Please design the idle wheel at the front of a toy rover's rubber track. It turns freely at up to 100 rpm and must keep the track from wandering sideways.

Measure along the axle from the track's middle, outward positive, in mm. The track is 21 wide. Its band should run at a radius of 27.3. Inside the band are two rows of lugs, 2 high, with a gap between the rows of 2.2 at the band and 2.8 at the lug tips.

The axle is a fixed ABS journal, 9.0 across at −12.1 and widening outward by 0.6° a side. The hull's wall is at −12.8 and a side frame's flat rim, 24.5 to 26.5 in radius, at +12.9.

The load is up to 28 N from the floor, with a hand on the toy, and 8 N from the track. Dust and hair, no water. 200,000 a year.

An acetal wheel runs on an ABS journal without grease, so I injection mould it in acetal. The pressure is tiny: 36 N over 9 × 25 mm is 0.16 MPa.

The gap between the lug rows does the guiding. A rib round the middle, 1.6 mm wide at its crest with 8° flanks, runs there with 0.3 mm a side. The band rides on the crest at 27.3 mm and the lug tips on the rim at 25.3 mm.

The bore follows the journal's taper with 0.2 mm all round. The hub runs from −12.4 to +12.5, which leaves 0.4 mm free at each end.

Hub and web are 1.6 mm thick, with six ribs between hub and rim. Draft takes the rim from 1.5 mm at its open edge to 1.8 mm at the web. The web closes the outer end and runs out into a flange of 27.8 mm radius. The stretch of rim between guide rib and flange is trapped, so two slides form it.

The model, in CadQuery:

```python
"""Front wheel."""

import math
import cadquery as cq

THIN = 1.6
RIB = 1.2
FINE = 0.6
CORNER_R, ROOT_R = 0.8, 0.4  # inside corners between walls, and at the roots of ribs
PLAY, SEAM, LEAD_IN = 0.2, 0.1, 0.3
FRONT_R = 29
TRACK_X = 80
TREAD_H = 1
BAND_T = 2
LUG_H = 2
TRACK_T = TREAD_H + BAND_T + LUG_H
TRACK_STRETCH = 1.3
GUIDE_RIB_W = 1.6
GUIDE_FLANK = 8
RIM_ZS, HUB_ZS, FLANGE_T, FLANGE_R = (-11.5, 12.3), (-12.4, 12.5), 1.6, 27.8  # along the axle, outward from the middle of the track
WHEEL_RIBS = 6
JOURNAL_D = 9
JOURNAL_X = 67.9


def lean(height, angle):
    return height * math.tan(math.radians(angle))


def block(xs, ys, root_z, tip_z, angle=FINE):
    """A pad, rib or pocket of these sizes at its root, which narrows to its tip."""
    length, width = xs[1] - xs[0], ys[1] - ys[0]
    inset = lean(abs(tip_z - root_z), angle)
    return (
        cq.Workplane("XY", origin=(sum(xs) / 2, sum(ys) / 2, root_z))
        .rect(length, width)
        .workplane(offset=tip_z - root_z)
        .rect(length - 2 * inset, width - 2 * inset)
        .loft(ruled=True)
    )


def guide_half(depth):
    """Half the width of a wheel's guide rib, this far under its crest."""
    return GUIDE_RIB_W / 2 + lean(depth, GUIDE_FLANK)


def rim_r(over_track):
    """The radius of a wheel under the tips of the stretched track's lugs."""
    return over_track + TRACK_STRETCH - TRACK_T


def guide_rib(rim):
    """The outline of the guide rib on a rim, from its inner to its outer foot. The band runs on its crest."""
    return [(rim, -guide_half(LUG_H)), (rim + LUG_H, -guide_half(0)), (rim + LUG_H, guide_half(0)), (rim, guide_half(LUG_H))]


def bore(z):
    return JOURNAL_D / 2 + lean(TRACK_X + z - JOURNAL_X, FINE) + PLAY


rim, (inside, outside) = rim_r(FRONT_R), HUB_ZS
web, rib_top = outside - FLANGE_T, RIM_ZS[0] / 3

outline = [
    (bore(outside) + LEAD_IN, outside),
    (bore(outside - LEAD_IN), outside - LEAD_IN),
    (bore(inside), inside),
    (bore(inside) + THIN, inside),
    (bore(web) + THIN, web),
    (rim - THIN - lean(web - RIM_ZS[0], FINE), web),
    (rim - THIN, RIM_ZS[0]),
    (rim + lean(RIM_ZS[0], FINE), RIM_ZS[0]),
    *guide_rib(rim),
    (rim, web - PLAY),
    (FLANGE_R, web),
    (FLANGE_R, outside),
]
section = (
    cq.Sketch()
    .polygon(outline + outline[:1])
    .vertices(">X and >Y")
    .fillet(0.8)
    .reset()
    .vertices(cq.selectors.BoxSelector((rim - SEAM / 2, RIM_ZS[0], -1), (rim + SEAM / 2, outside, 1)))
    .fillet(ROOT_R)  # beside the lugs
    .reset()
)
wheel = cq.Workplane("XZ").placeSketch(section).revolve(360, (0, 0, 0), (0, 1, 0))

rib = block((bore(0) + 1, rim - 1), (-RIB / 2 - SEAM, RIB / 2 + SEAM), web, rib_top)
for i in range(WHEEL_RIBS):
    wheel = wheel.union(rib.rotate((0, 0, 0), (0, 0, 1), i * 360 / WHEEL_RIBS))


def between_ribs(edge):
    p = edge.positionAt(0.5)
    return bore(inside) + RIB < math.hypot(p.x, p.y) < rim - RIB and rib_top + SEAM < p.z < web + SEAM


result = wheel.edges().filter(between_ribs).fillet(CORNER_R)
```
